When a heavy robot brakes its turn, it twists the welded pedestal under it. Each side frame of that pedestal needs a member against racking.

The side frame is a rectangle of square tubes 140 mm wide. Inside it measures 677 mm from the lower tube's top to the upper tube's underside, and 920 mm between the legs.

What the member must do:

- take 11.3 kN of horizontal force at the upper tube, in either direction (12 kN m of braking torque over side frames 1060 mm apart);
- by itself, hold the upper tube's movement to 0.04 mm;
- stay within the frame's 140 mm thickness;
- join the tubes for good, in a general steelwork shop;
- stand dust and spray water.

Two pedestal sides, 40 pedestals a year: 80 pieces.

A single strut at 45° does the job in both directions, in tension or compression. At that angle both ends get the same saw setting, and the cuts are parallel. Its length along the axis is 677 / sin 45° = 957 mm.

I use S235 square tube, 140 x 140 x 6 mm, which is flush with the frame on both faces. The strut's force is 11.3 / cos 45° = 16 kN, or 5 MPa on 3120 mm², so strength is no issue. Stiffness is: the upper tube moves 11,300 x 957 / (210,000 x 3120 x 0.5) = 0.033 mm, inside the limit.

Each slanted end covers 198 mm of the tube it meets. The strut therefore needs 677 + 198 = 875 mm of the 920 available. Set into one upper corner, it leaves 45 mm at its foot for the welding torch.

The model, in CadQuery:

```python
"""Diagonal."""

import math
import cadquery as cq

PEDESTAL_HIGH = 1000


def sin(angle):
    return math.sin(math.radians(angle))


def tan(angle):
    return math.tan(math.radians(angle))


def sawn(w, h, wall, length, start=0.0, end=0.0):
    """A sawn length of rectangular tube along z from 0; the mitres lean about y."""
    stock = cq.Workplane("XY").workplane(offset=-2 * w)
    outside = stock.rect(w, h).extrude(length + 4 * w).edges("|Z").fillet(2 * wall)
    bore = (
        stock.rect(w - 2 * wall, h - 2 * wall)
        .extrude(length + 4 * w)
        .edges("|Z")
        .fillet(wall)
    )
    between_mitres = (
        cq.Workplane("XZ")
        .polyline([
            (-w, -w * tan(start)),
            (w, w * tan(start)),
            (w, length + w * tan(end)),
            (-w, length - w * tan(end)),
        ])
        .close()
        .extrude(h, both=True)
    )
    return outside.cut(bore).intersect(between_mitres)


TUBE = 140
TUBE_WALL = 6
FOOT_T = 20
TOP_T = 25
FACED = 2  # comes off the top plate, which lies on the upper tube, after welding
RAIL_TOP = FOOT_T + TUBE
CROWN_UNDER = PEDESTAL_HIGH + FACED - TOP_T - TUBE
LEG = CROWN_UNDER - RAIL_TOP
DIAGONAL = LEG / sin(45)


result = sawn(TUBE, TUBE, TUBE_WALL, DIAGONAL, -45, -45)
```
